At the top of a shock absorber, the main spring has to push on the mounting eye through a seat. Zero is the flat end of the eye's neck, an oval of 20 × 16 mm; distances towards the frame are positive.

The spring's ground end is at +3.5 mm. It is 49 mm outside, 37 mm in the bore, of 6 mm wire, and pushes with up to 1,410 N. An M10 rod passes through the middle into the neck. Below the seat, a 16 mm hexagon nut on the rod clamps it against the neck at 20 Nm. A rubber stop, 28 mm across, surrounds the nut and can push up with a further 1,100 N in a hard landing.

The eye's barrel begins at +16 mm. The place is wet and muddy. 100,000 a year are wanted.

The spring ends nearer the frame than the neck does, so the seat is a dish: its floor goes down into the coil and its rim carries the wire. The dish wall then also centres the spring.

I blank, draw and restrike it from 2.5 mm DC01 sheet, then chrome it. The sheet is this thick because the floor must carry the spring's 1,410 N inward from the wall to a neck only 16 to 20 mm wide, with the rubber stop's push on top.

The floor sits 6 mm inside the spring. The wall is steep, 33.5 mm across at the floor and 34.6 mm at the rim, so it clears the 37 mm bore by about 1.2 mm a side. Its 1.25 mm radius ends inside the bore, and the wire rests on the flat of the 48 mm rim. A 10.2 mm hole passes the M10 rod.

CAD program (OpenSCAD, mm):

```openscad
// Upper seat. z = 0 is the underside of its floor, 2.5 mm below the neck's flat end; +z points to the frame.

$fn = 192;

seat_d = 48;  // wide enough for end turns of the full diameter
slope = 85;

t = 2.5;
dish = 6;
floor = 33.5;
r = 1.25;
hole = 10.2;

foot = floor / 2;
top = foot + dish / tan(slope);

// centres of the bends, each shared by its inner and outer arc
foot_bend = [foot - (r + t) * tan(slope / 2), r + t];
top_bend = [top + r * tan(slope / 2), dish - r];

function arc(centre, radius, from, to, steps = 24) = [
    for (i = [0:steps])
        let (a = from + (to - from) * i / steps)
            centre + radius * [cos(a), sin(a)]
];

module section() {
    polygon(concat(
        [[hole / 2, 0]],
        arc(foot_bend, r + t, -90, slope - 90),
        arc(top_bend, r, slope + 90, 90),
        [[seat_d / 2, dish], [seat_d / 2, dish + t]],
        arc(top_bend, r + t, 90, slope + 90),
        arc(foot_bend, r, slope - 90, -90),
        [[hole / 2, t]]
    ));
}

rotate_extrude() section();
```
